A small belt drive that turns a soldering iron rides on a vertical slide and comes out below the head's cover at each stroke, where fingers can reach it from the front and both sides. With the turning axis as origin (x right, y back, z up from the bearing housing's underside), the housing's front face is at y = -22 with M3 threads at x = ±8, z = 37; pulleys and belt run between z = 54 and 70 and reach y = -21, the motor's side lies at x = 69.5 and can move 1 mm further out in its slots to tension the belt, and the slide's face is at y = 30 and ends at x = 67 on the right. The iron's 4 mm lead runs down past the housing's left side at x = -25.5, y = -3. The whole must pass inside the cover, whose inner walls are at x = -39.5 and 77.5 and y = -28.5. Annual need: 300.

Fingers come from three sides and the slide closes the fourth, so I bend a U from 1 mm stainless sheet. It needs no paint, which would wear where hands touch it and flux settles.

The front lies flat on the housing and is held by two screws, so with the head's cover off it comes away forward for work on the belt. It runs from z = 32 to 77 mm: low enough to take in the screws at 37, and 7 mm above the pulleys. The left leg ends 1 mm before the slide's face, and the right one stands 4 mm beside the slide's edge; both gaps are too narrow for a finger.

Outside it spans x = -31.5 to 72, which leaves at least 5.5 mm to the cover on each side. On the left this keeps 8.5 mm between leg and housing, where the iron's lead passes. On the right its inner face lies at x = 71, because the motor moves further out to tension the belt. With the leg 1 mm closer in, a motor at the end of its slots would stand 0.45 mm into it; here it still has 0.55 mm of air.

The model, in OpenSCAD:

```openscad
// R guard.

$fn = 96;

CLEAR_3 = 3.4;
R_OUT = 30;
HOUSING_W = 44;
R_MOTOR_X = 48.3;
R_GUARD_SCREWS = [[-8, 37], [8, 37]];
SHAFT_TOP = 80;

t = 1;
start = 32;
end = SHAFT_TOP - 3;
eps = 0.01;

// middle of the sheet at the sides, inner face at the front
left = -HOUSING_W / 2 - 9;
right = R_MOTOR_X + 23.2;  // on the right the motor moves 1 out to tension the belt
front = -HOUSING_W / 2;
back = R_OUT - 1;

// Area inside the bends' centres, grown by r; it runs on past the open back.
module grown(r) {
    inset = 1.5 * t;
    offset(r = r)
        translate([left + inset, front + t])
            square([right - left - 2 * inset, back - front + 5 * t]);
}

// Sheet of thickness t with square bends of inside radius t.
module folded() {
    intersection() {
        difference() {
            grown(2 * t);
            grown(t);
        }
        translate([left - t, front - 2 * t])
            square([right - left + 2 * t, back - front + 2 * t]);
    }
}

// covers the R belt, which comes out under the head cover as Z goes down
module r_guard() {
    difference() {
        translate([0, 0, start])
            linear_extrude(height = end - start)
                folded();
        for (p = R_GUARD_SCREWS)
            translate([p[0], front + eps, p[1]])
                rotate([90, 0, 0])
                    cylinder(d = CLEAR_3, h = t + 2 * eps);
    }
}

r_guard();
```
